In a milling machine's vertical drive a turning ball nut is carried above a cast deck, and this piece joins its bearings to that deck. Heights are from the deck. Two bearings, 95 mm outside and 36 mm high together, start at 155 mm; an 80 mm locknut turns just below them. A motor plate and bearing cap seat at 193 mm, with six M6 screws on a 108 mm circle.

The deck offers four M8 threads on a 70 mm circle and a centring rim, 55.95 mm across and 4 mm high; a 37 mm washer must pass down the middle. Square tubes stand 60 mm from the axis up to 111 mm; guard rails slide up and down in them, 68 mm to the side of the axis, and pass the housing at every height. A motor stands 75 mm away, and comes in to 66 mm while the belt is laid on. Thrust reaches 13 kN either way, and a belt pulls sideways with 1.3 kN at 224 mm. Yearly need: 25.

Bearing seat, centring recess and top face must share one axis, which makes this a turned part. C45 leaves sound threads and a hard enough seat.

The outside is 104 mm in diameter beside the square tubes, then widens above them to 122 mm, where the cap screws need metal. The bearing bore is 95 mm and stops on a shoulder at 155 mm. Below it an 86 mm bore clears the locknut, and also the heads of the M8 bolts, which reach out to 83 mm. So the bolts go in from above, through the bore, and no outer flange is needed.

The floor is 14 mm thick, with a 56 mm recess for the rim and a 42 mm hole for the washer. Thrust gives 13,000 / 2,686 mm² = 4.8 MPa in the lower wall, and the belt adds about 5 MPa just above the floor. Stiffness and access set these sizes, not strength.

The part in build123d (millimetres):

```python
"""Nut housing. Its axis is z, and the deck lies at z = 295."""

import math
from build123d import *

PITCH = {3: 0.5, 4: 0.7, 5: 0.8, 6: 1, 8: 1.25, 10: 1.5, 12: 1.75, 16: 2}
CLEAR = {3: 3.4, 4: 4.5, 5: 5.5, 6: 6.6, 8: 9, 10: 11, 12: 13.5, 16: 17.5}


def circle(d, count, first=0, centre=(0, 0)):
    turns = [math.radians(first + 360 * k / count) for k in range(count)]
    return [(centre[0] + d / 2 * math.cos(a), centre[1] + d / 2 * math.sin(a)) for a in turns]


PEDESTAL_Z = 295
PLATE_Z = (488, 500)
Z_BEARING_Z = 450
STAND_BOLTS = circle(70, 4, 45)
CAP_SCREWS = circle(108, 6, 30)
WELL_BORE = 40
WELL_RIM = 56
WELL_RIM_T = 4
STAND_FLOOR = PEDESTAL_Z + 14
CUT = Mode.SUBTRACT


def point(axis, along, across):
    u, v = across[:2]
    return Vector({"x": (along, u, v), "y": (u, along, v), "z": (u, v, along)}[axis])


def way(axis, sign=1):
    return point(axis, math.copysign(1, sign), (0, 0))


def sketch(axis, along, corners):
    """A face through corners (u, v) or (u, v, radius)."""
    spots = [point(axis, along, c) for c in corners]
    edges, ends = [], []
    for k, c in enumerate(corners):
        here, r = spots[k], c[2] if len(c) > 2 else 0
        back, on = (spots[k - 1] - here).normalized(), (spots[(k + 1) % len(spots)] - here).normalized()
        half = math.radians(back.get_angle(on)) / 2
        ends.append((here + back * (r / math.tan(half)), here + on * (r / math.tan(half))) if r else (here, here))
        if r:
            edges.append(Edge.make_three_point_arc(ends[-1][0], here + (back + on).normalized() * (r / math.sin(half) - r), ends[-1][1]))
    edges += [Edge.make_line(a[1], b[0]) for a, b in zip(ends, ends[1:] + ends[:1]) if (a[1] - b[0]).length > 1e-5]
    return Face(Wire.combine(edges, 1e-4)[0])


def rods(axis, start, end, centres, d, mode=Mode.ADD):
    add([Solid.make_cylinder(d / 2, abs(end - start), Plane(point(axis, start, c), z_dir=way(axis, end - start))) for c in centres], mode=mode)


def holes(axis, start, end, centres, d):
    rods(axis, start, end, centres, d, CUT)


def tapped(axis, face, depth, centres, d):
    """Blind threads, drilled two pitches deeper; depth is signed."""
    holes(axis, face - math.copysign(0.5, depth), face + depth, centres, d)
    holes(axis, face, face + depth + math.copysign(2 * PITCH[d], depth), centres, round(d - PITCH[d] + 0.01, 1))


def turned(profile, mode=Mode.ADD):
    """Revolves a half section of (diameter, z) or (diameter, z, radius) about z."""
    revolve(sketch("y", 0, [(p[0] / 2, *p[1:]) for p in profile]), Axis.Z, mode=mode)


z0, z1 = PEDESTAL_Z, PLATE_Z[0]
with BuildPart() as housing:  # the deck's rim centres it, and its bolts are reached through its bore
    turned([(WELL_RIM + 1, z0), (103, z0), (104, z0 + 0.5), (104, 411), (122, 420), (122, z1 - 0.5), (121, z1), (96, z1), (95, z1 - 0.5), (95, Z_BEARING_Z), (86, Z_BEARING_Z),
            (86, STAND_FLOOR), (WELL_BORE + 2, STAND_FLOOR), (WELL_BORE + 2, z0 + WELL_RIM_T + 0.1), (WELL_RIM, z0 + WELL_RIM_T + 0.1), (WELL_RIM, z0 + 0.5)])
    holes("z", z0, STAND_FLOOR, STAND_BOLTS, CLEAR[8])
    tapped("z", z1, -15, CAP_SCREWS, 6)

result = housing.part
```
